- Holds the two inductive switches that tell a robot whether its gripper is open or fully closed.
- Datum: x from the gripper's middle, y from the piston axis toward the wrist, z from the base's top face; mm.
- Base: top face from y 73.5 to 105.5, with M6 threads at x 82 and 113.5, y 89.5.
- Switches: M12 x 1, 45 long, lying along y with their faces at y 14.5. Axes at x 85 and 110.5, z 17. Each has one lock nut, 17 across flats, and its distance must be adjustable.
- Jaw: its top slides past at z -1, anywhere below y 71.
- Flags on the jaw sweep y 3 to 12, up to z 23.
- Load: the switches' own weight and the robot's jolts. The leads leave toward +y.
- Ten a year.

The switches sit over a moving jaw, and the fixed base lies behind it. So the bracket is an angle: a 6 mm foot from y 22 to 100, bolted at its rear, with an upright shelf at its front edge. The foot overhangs the jaw and clears it by 1 mm. The shelf's face stands 10 mm behind the flags, which leaves room for the lock nuts.

The shelf is 9.5 mm thick and threaded M12 x 1 right through. Each switch screws in or out to set its gap, and then one nut locks it. A bent sheet as thin as the foot would give only six turns of thread instead of nine.

I mill it from a block of 6061, 51.5 x 78 x 30 mm. Foot and shelf then come out square without a bending tool, and both threads are cut from the same face, so the switches lie parallel.

The part in OpenSCAD (millimetres):

```openscad
// Switch bracket.

$fn = 96;

BASE_T = 32;
BASE_Y = 73.5;
BASE_MID = BASE_Y + BASE_T / 2;
SWITCH_X0 = 72;
SWITCH_X1 = 123.5;
SWITCH_Y0 = 22;
SWITCH_Y1 = 100;
SWITCH_T = 6;
SHELF_T = 9.5;
SHELF_H = 30;
SWITCH_SCREW_X = [82, 113.5];
PROX_X = [85, 110.5];
PROX_Z = 17;
PROX_D = 12;
CLEARANCE = 6.6;  // M6
eps = 0.01;

module block(x0, x1, y0, y1, z0, z1) {
    translate([x0, y0, z0])
        cube([x1 - x0, y1 - y0, z1 - z0]);
}

module switch_holes() {
    for (x = SWITCH_SCREW_X)
        translate([x, BASE_MID, -eps])
            cylinder(d = CLEARANCE, h = SWITCH_T + 2 * eps);

    for (x = PROX_X)
        translate([x, SWITCH_Y0 - eps, PROX_Z])
            rotate([-90, 0, 0])
                cylinder(d = PROX_D, h = SHELF_T + 2 * eps);
}

difference() {
    union() {
        block(SWITCH_X0, SWITCH_X1, SWITCH_Y0, SWITCH_Y1, 0, SWITCH_T);
        block(SWITCH_X0, SWITCH_X1, SWITCH_Y0, SWITCH_Y0 + SHELF_T, 0, SHELF_H);
    }
    switch_holes();
}
```
